On the lid of the sensor head we want a white field that hides two flush screws and gives the installer a place to note the settings.

The lid is flat, black anodised aluminium, 52 mm wide and 48.3 mm high. From its lower left corner, the screws to hide are 4.5 mm across, at (3.5, 27.5) and (48.5, 27.5). A raised screw head, 7.6 mm across, sits at (41.2, 38.8), and a 2.5 mm adjusting hole at (25.5, 44) must stay free. The upper right corner of the lid is cut off at 45°, starting 34.3 mm up the right side.

Service staff must be able to lift the field off to reach the screws. It is wiped with alcohol now and then. 300 a year.

The field only has to be white, flat and removable. A piece of 0.5 mm ABS sheet does that: it is stiff enough to peel off whole, and adhesive film holds it to the lid. The laser cuts it without a tool.

It takes the lid's full width of 52 mm, because the two screws sit only 3.5 mm from the edges. In height it runs from 2 mm to 34.7 mm above the lower edge. That covers both screws and stops 0.3 mm short of the raised screw head; the adjusting hole lies well above.

The corners are rounded to 2 mm. This keeps the upper right one inside the lid's slanted edge and gives the others no sharp point to lift.

The part in OpenSCAD (millimetres):

```openscad
// Head pad. The origin lies on the lid's face, 26 mm to the right of its lower left corner and 16 mm above it.

$fn = 96;

HEAD_W = 52;
PAD_Y = [-14, 18.7];
PAD_T = 0.5;
PAD_R = 2;

module rounded_rectangle(size, radius) {
    offset(r = radius)
        square([size[0] - 2 * radius, size[1] - 2 * radius], center = true);
}

translate([0, (PAD_Y[0] + PAD_Y[1]) / 2, 0])
    linear_extrude(height = PAD_T)
        rounded_rectangle([HEAD_W, PAD_Y[1] - PAD_Y[0]], PAD_R);
```
